Body of a belt-driven slide; two per machine, 200 a year. Datum: middle x = 0, front end y = 0, underside z = 0.

- Deck below: M5 at x ±51, y 50 and 440; 6 mm dowels at x 50, y 100 and 400.
- Rail 15 mm wide, 440 long, centred at x −24, y 268, with M3 at 40 mm pitch. It must lie straight.
- The slider's underside runs 16 mm above the rail's seat and overhangs both sides. Under it, at x −50 ±7.5, a rib hangs 7 mm lower.
- Idler screw, M5 into the deck, at x 13, y 29.
- A 57 mm motor hangs below at x 13, y 504: pilot 38.1, screws on a 47.14 square, 3 mm take-up along y. Belt pull 140 N.
- Stop blocks at x −50, y 25 and 511, M4 from below, 11 mm apart, 1.3 kN.
- End plates: M5 at x ±47, z 8.

The slider presses with 160 N.

At 200 a year, some 107 m of section, I extrude this body in 6063 and mill only what must be accurate. It is 536 mm long, enough to carry the motor's whole face.

The section is a shallow tray 125 mm wide with a 5 mm floor. That floor gives the rail's M3 screws enough thread and holds the motor. The side walls stop at 19.5 mm, because the slider passes at 21. Inside each wall a boss 13 mm high takes the deck screws, dowels, end screws and stop blocks; the slider's rib clears it by 1 mm.

An extruded surface is not straight enough for the rail. The die leaves a land 1.5 mm high, and one pass mills the rail's seat into it, which leaves a shoulder to press the rail against. Dowel holes and motor slots are cut in the same set-up, so rail, belt and deck agree. The second dowel has a slot along y.

The part in CadQuery (millimetres):

```python
"""Y profile."""

import cadquery as cq

PITCH = {3: 0.5, 4: 0.7, 5: 0.8, 8: 1.25}
TAP_DRILL = {3: 2.5, 4: 3.3, 5: 4.2, 8: 6.8}
CLEARANCE = {3: 3.4, 4: 4.5, 5: 5.5, 8: 9}  # ISO 273, medium
COUNTERBORE = {3: 6.5, 4: 8, 5: 10}
THREAD_DEPTH = {3: 8, 4: 10, 5: 12, 8: 18}
DOWEL_SLIP = 6.02
LEAD_IN = 0.5


def grid(first, second):
    return [(a, b) for a in first for b in second]


def about(half, middle=0):
    return middle - half, middle + half


def row(count, pitch, middle=0):
    return [middle + (k - (count - 1) / 2) * pitch for k in range(count)]


def shifted(spots, places):
    return [(a + u, b + v) for a, b in places for u, v in spots]


GUIDES = {
    "MGN15H": dict(rail=(15, 10, 40, 3, 4.5)),
}
Y_RAIL_L = 440
MOTOR_HOLES = grid(about(23.57), about(23.57))
Y_SPAN = 475
TAKE_UP, SLOT_W, PILOT_SLOT_W = 3, CLEARANCE[5], 38.4  # the motors slide in slots to tension their belts
BUFFER = (15, 20)
BUFFER_GAP = 2
ANVIL, ANVIL_HOLES = (15, 22, 16), grid((0,), about(5.5))  # what a long buffer meets
Y_TRAVEL = 300
Y_W = 125
Y_L = 536
Y_FLOOR, Y_WALL, Y_WALL_H, Y_BOSS_X, Y_BOSS_H = 5, 4, 19.5, 42, 13
Y_END_SCREWS = grid(about(47), (8,))
Y_BODY_SCREWS, Y_BODY_SINK, Y_DOWELS = grid(about(51), (50, 440)), 5.5, grid((50,), (100, 400))
Y_RAIL_X, Y_BELT_X, Y_IDLER = -24, 13, 29
Y_SEAT, Y_SHOULDER = about(GUIDES["MGN15H"]["rail"][0] / 2, Y_RAIL_X), 1.5  # the rail lies on a milled seat, against a shoulder
SLIDER_L = 120
SLIDER_Y = 118
Y_RAIL_MIDDLE = SLIDER_Y + Y_TRAVEL / 2
Y_BUFFER = (-50, 0.5)  # on both ends of a rib under the slider
Y_ANVILS = grid(Y_BUFFER[:1], about((Y_TRAVEL + SLIDER_L + ANVIL[1]) / 2 + BUFFER[1] + BUFFER_GAP, Y_RAIL_MIDDLE))


def tap(body, plane, spots, m):
    """Blind threads, drilled three pitches deeper."""
    depth = THREAD_DEPTH[m]
    return (
        body.copyWorkplane(plane)
        .pushPoints(spots).hole(TAP_DRILL[m], depth + 3 * PITCH[m])
        .pushPoints(spots).hole(m, depth)
    )


def both_sides(half):
    """The corners of an outline, from those of its right half."""
    return half + [(-x, z) for x, z in reversed(half)]


def rail_holes(kind, length, middle=0):
    pitch = GUIDES[kind]["rail"][2]
    return row(int((length - 16) // pitch) + 1, pitch, middle)


# The section, with the rail's seat and its shoulder
edge, wall, land = Y_W / 2, Y_W / 2 - Y_WALL, Y_FLOOR + Y_SHOULDER
walls = both_sides([(Y_BOSS_X, Y_BOSS_H), (wall, Y_BOSS_H), (wall, Y_WALL_H), (edge, Y_WALL_H), (edge, 0)])
body = (
    cq.Workplane("XZ")
    .polyline([*walls, (-Y_BOSS_X, land), (Y_SEAT[0], land), (Y_SEAT[0], Y_FLOOR), (Y_BOSS_X, Y_FLOOR)])
    .close()
    .extrude(-Y_L)
)
body = body.edges("|Y").filter(lambda e: e.Center().z < 10 and abs(e.Center().x) > Y_BOSS_X - 1).fillet(0.5)
body = body.edges("|Y").filter(lambda e: e.Center().z > 10).fillet(1)

# Floor: a NEMA 23 face drawn out along y, the rail's threads and the idler's screw
motor = (Y_BELT_X, Y_IDLER + Y_SPAN)
body = (
    body.copyWorkplane(cq.Workplane("XY", origin=(0, 0, Y_FLOOR)))
    .pushPoints([motor])
    .slot2D(TAKE_UP + PILOT_SLOT_W, PILOT_SLOT_W, 90)
    .cutBlind(-Y_FLOOR)
    .pushPoints(shifted(MOTOR_HOLES, [motor]))
    .slot2D(TAKE_UP + SLOT_W, SLOT_W, 90)
    .cutBlind(-Y_FLOOR)
    .pushPoints(grid((Y_RAIL_X,), rail_holes("MGN15H", Y_RAIL_L, Y_RAIL_MIDDLE)))
    .hole(3)
    .pushPoints([(Y_BELT_X, Y_IDLER)])
    .hole(CLEARANCE[5])
)

# Bosses: a reamed hole for the first dowel; for the second, a slot that points at the first
body = (
    body.copyWorkplane(cq.Workplane("XY", origin=(0, 0, Y_BOSS_H)))
    .pushPoints(Y_BODY_SCREWS)
    .cboreHole(CLEARANCE[5], COUNTERBORE[5], Y_BODY_SINK)
    .pushPoints(Y_DOWELS[:1])
    .cskHole(DOWEL_SLIP, DOWEL_SLIP + 2 * LEAD_IN, 90)
    .pushPoints(Y_DOWELS[1:])
    .slot2D(2 + DOWEL_SLIP, DOWEL_SLIP, 90)
    .cutBlind(-Y_BOSS_H)
)

# Anvil screws, from below
body = (
    body.copyWorkplane(cq.Workplane("YX"))
    .pushPoints([(y, x) for x, y in shifted(ANVIL_HOLES, Y_ANVILS)])
    .cskHole(CLEARANCE[4], 2.24 * 4, 90)
)

# End screws
body = tap(body, cq.Workplane("XZ"), Y_END_SCREWS, 5)
body = tap(body, cq.Workplane("ZX", origin=(0, Y_L, 0)), [(z, x) for x, z in Y_END_SCREWS], 5)

result = body
```
